- Two of these carry a cylindrical electronics housing on the deck of an underwater vehicle.
- Datum: the housing's axis. The housing is anodised aluminium, 230 mm across, and weighs about 29 kg.
- The deck's top lies 130 mm below the axis. M8 screws come up through it, 110 mm to each side, and reach 18 mm above it.
- A strap closes over the top half with one M8 screw at each side, 142 mm from the axis. The screws reach 19 mm below the strap.
- At 1,500 m the sea (15.1 MPa) shrinks the housing by 0.28 mm across. It must still be held.
- The anodising must not be scratched.
- 3 g snatch: 430 N on each cradle.
- Two a year.

A rigid metal clamp would loosen as the housing shrinks by 0.12%. Acetal shrinks too: with a bulk modulus near 3,900 MPa it loses 15.1 / (3 × 3,900) = 0.13% in every direction, so the grip stays about the same. It is also soft enough to spare the anodising.

The cradle is milled from 25 mm sheet. The half bore matches the 230 mm housing and leaves 15 mm of material under it. The top face lies 1 mm below the axis, so that a strap cut back as far leaves a 2 mm gap to draw closed.

At the top the block is 308 mm wide, with M8 threads 20 mm deep for the strap. Below that it tapers to a 250 mm foot with two M8 threads 22 mm deep. The foot spreads 430 N over 250 × 25 mm, only 0.07 MPa on the deck.

The part in build123d (millimetres):

```python
"""Housing cradle. The housing's axis is z, and +y points down to the deck."""

from build123d import *

DECK_Z = 340
SADDLE_T = 25
CLAMP_GAP = 2
HOUSING_D = 230
HOUSING_Z = 470
HOUSING_CRADLE = dict(bore=HOUSING_D, wall=15, screw=8, height=HOUSING_Z - DECK_Z, foot=110)
UNF = 11.11
PITCH = {3: 0.5, 4: 0.7, 5: 0.8, 6: 1, 8: 1.25, 10: 1.5, 16: 2, 24: 1.5, UNF: 1.27}
CORE = {3: 2.5, 4: 3.3, 5: 4.2, 6: 5, 8: 6.8, 10: 8.5, 24: 22.5, UNF: 9.9}
UP = (0, 0, 1)
AFT = (0, 1, 0)
FORE = (0, -1, 0)
UNDER = (Align.CENTER, Align.CENTER, Align.MAX)
SIDES = (-1, 1)


def outline(*corners):
    """A sketch through corners (x, y); a third value rounds that corner, or breaks it if negative."""
    points = [c[:2] for c in corners]
    turning = sum(a[0] * b[1] - a[1] * b[0] for a, b in zip(points, points[1:] + points[:1]))
    with BuildSketch() as shape:
        Polygon(*(points if turning > 0 else points[::-1]), align=None)
        for x, y, size in (c for c in corners if len(c) > 2):
            corner = shape.vertices().sort_by_distance((x, y))[0]
            fillet(corner, size) if size > 0 else chamfer(corner, -size)
    return shape.sketch


def spot(x, y, z, way=UP, across=None):
    """A place whose own z points along way."""
    return Location(Plane((x, y, z), x_dir=across, z_dir=way))


def drilled(d, depth):
    Cylinder(d / 2, depth, align=UNDER, mode=Mode.SUBTRACT)


def tapped(d, depth, pilot=None):
    """A blind thread, with its core hole three pitches deeper unless stated."""
    drilled(d, depth)
    drilled(CORE[d], pilot or depth + 3 * PITCH[d])


def clamp_reach(clamp):
    """From a clamp's axis to its screws."""
    return clamp["bore"] / 2 + clamp["wall"] + 1.5 * clamp["screw"]


clamp = HOUSING_CRADLE

reach, foot, height = clamp_reach(clamp), clamp["foot"] + 15, clamp["height"]
half, split = reach + 1.5 * clamp["screw"], CLAMP_GAP / 2
with BuildPart() as block:
    extrude(outline((-half, split), (half, split), (half, 35, 10), (foot, height), (-foot, height), (-half, 35, 10)), SADDLE_T / 2, both=True)
    Hole(clamp["bore"] / 2)
    with Locations(*[spot(s * reach, split, 0, FORE) for s in SIDES]):
        tapped(clamp["screw"], 2.5 * clamp["screw"])
    with Locations(*[spot(s * clamp["foot"], height, 0, AFT) for s in SIDES]):
        tapped(8, 22)

result = block.part
```
